- Upper half of a small circuit block in a teaching kit; it covers an infrared sender and receiver and guides wires to their terminals.
- Datum: middle of the block at the seam, z up, front is -y.
- Base below: 26.5 mm square, corners R2, walls 1.5. Its left and right walls have windows 5.1 wide at y = 0, from z = -5.55 to -7.95.
- Board: top at z = -1, 1.6 thick, 23 square. Side notches at y = 0 are 5.6 wide and 1.85 deep; a front notch at x = 0 is 2 wide and 1.85 deep. Its top is free for support at x = ±9.8 along the front and back edges.
- Four terminals at (±8, ±6), tops at z = 7.5. Each takes two 0.6 mm wires, 2.4 apart along y.
- Two 3 mm diodes at x = ±4, z = 4.5, look forward; noses at y = -11.4.
- Children lift the block by this part with about 12 N. It must not close the wrong way round.
- 5,000 a year.

The part needs springs, ribs and ten openings in one piece, so it is moulded in ABS with 1.5 mm walls and 1 degree of draft.

Two hooks, 4.5 mm wide and 1 mm thick, drop through the board's side notches into the base's windows. They bend about 0.5 mm over 5.8 mm going in, a strain of 2.2%. Each then carries 6 N when the block is lifted.

Four ribs at x = ±9.8 stop 0.1 mm above the board and hold it down. A fifth, at the front, passes through the front notch to z = -2.35. Turned half round, it lands on the board at z = -1, and the hooks can't reach their windows.

Eight wire holes are 1.1 mm across, with funnels opening to 1.7 mm so that a child finds them. The diodes look out through two 3.2 mm holes in the front wall, formed by slides; two more slides free the hooks.

The model, in CadQuery:

```python
"""Infrared cap. The seam is at z = 17 here, so heights are 17 more than in the brief."""

import math
import cadquery as cq

WALL = 1.5
DRAFT = 1
RIB_DRAFT = 0.5
PLAY, LATCH_PLAY = 0.1, 0.25
BOARD_T = 1.6
SMALL = 26.5
BLOCK_R, EDGE_R = 2, 0.8
SEAM = 17
TOP = 27
BOARD_Z = 14.4  # underside of a block's board
BOARD_TOP = BOARD_Z + BOARD_T
RIB_T, RIB_OUT, RIB_X = 1.2, 1.8, 9.8  # ribs that hold the board, clear of its solder joints
HOOK_W, HOOK_T, HOOK_GAP = 4.5, 1, 0.25
HOOK_DROP, BARB, BARB_H = 5.8, 0.65, 1.8  # from the seam to the catch; the barb's reach and height
WIRE_HOLE, WIRE_FUNNEL, WIRE_PITCH = 1.1, 1.7, 2.4
QUAD = [(x, y) for x in (-8, 8) for y in (-6, 6)]
IR_HOLE = 3.2
IR_Z = 21.5
IR_X = 4


def block(side, radius, end):
    """A rounded square block from the seam up to height end, narrowing by the draft."""
    outline = cq.Sketch().rect(side, side).vertices().fillet(radius)
    return cq.Workplane("XY", origin=(0, 0, SEAM)).placeSketch(outline).extrude(end - SEAM, taper=DRAFT)


def pad(size, start, end, at=((0, 0),), taper=0):
    """Rectangles at height start, extruded down to height end, narrowing by taper."""
    plane = cq.Plane(origin=(0, 0, start), xDir=(1, 0, 0), normal=(0, 0, -1))
    # the plane looks down, so its y is reversed
    return cq.Workplane(plane).pushPoints([(x, -y) for x, y in at]).rect(*size).extrude(start - end, taper=taper)


def corners(x, y):
    return [(i * x, j * y) for i in (-1, 1) for j in (-1, 1)]


def hook(height):
    """A snap hook. The seam is z = 0 and the wall's inside x = 0; it hangs from a ceiling at this height."""
    face, back = -HOOK_GAP, -HOOK_GAP - HOOK_T
    catch, tip, lean = -HOOK_DROP, -HOOK_DROP - BARB_H, math.tan(math.radians(RIB_DRAFT))
    arm = (
        cq.Workplane("XZ")
        .polyline([
            (back, tip), (face, tip), (face + BARB, catch - 0.4), (face + BARB, catch), (face, catch), (face, 0), (WALL / 2, 0),
            (WALL / 2, height), (back - lean * (height - tip), height),
        ])
        .close()
        .extrude(HOOK_W, both=True)
    )
    return arm.intersect(pad((4 * WALL, HOOK_W), height, tip, taper=RIB_DRAFT))


inside = SMALL / 2 - WALL
ceiling = TOP - WALL

shell = block(SMALL, BLOCK_R, TOP).faces(">Z").edges().fillet(EDGE_R)
shell = shell.cut(block(SMALL - 2 * WALL, max(BLOCK_R - WALL, 0.8), ceiling))

# four ribs that centre the cap in the base and hold the board down
rib, rib_end = (RIB_T, RIB_OUT + 1), (RIB_T - 0.3, RIB_OUT - 0.3)
rib_y, rib_end_y = inside - (RIB_OUT - 1) / 2, inside - RIB_OUT / 2
shell = shell.union(pad(rib, ceiling, SEAM, corners(RIB_X, rib_y), RIB_DRAFT))
shell = shell.union(pad(rib_end, SEAM, BOARD_TOP + PLAY, corners(RIB_X, rib_end_y)))

# the two hooks
right_hook = hook(ceiling - SEAM).translate((inside, 0, SEAM))
shell = shell.union(right_hook).union(right_hook.rotate((0, 0, 0), (0, 0, 1), 180))

# two funnelled holes over each clip
wires = [(x, y + s * WIRE_PITCH / 2) for x, y in QUAD for s in (-1, 1)]
shell = (
    shell.faces(">Z")
    .workplane(origin=(0, 0, TOP))
    .pushPoints(wires)
    .cskHole(WIRE_HOLE, WIRE_FUNNEL, 90, depth=WALL)
)

# the key
shell = shell.union(pad(rib, ceiling, SEAM, [(0, -rib_y)], RIB_DRAFT))
shell = shell.union(pad(rib_end, SEAM, BOARD_Z + LATCH_PLAY, [(0, -rib_end_y)]))

# the two holes in the infrared cap's front wall
infrared_pins = (
    cq.Workplane("XZ", origin=(0, -SMALL / 2, 0))
    .pushPoints([(-IR_X, IR_Z), (IR_X, IR_Z)])
    .circle(IR_HOLE / 2)
    .extrude(-(WALL + 0.2))
)

result = shell.cut(infrared_pins)
```
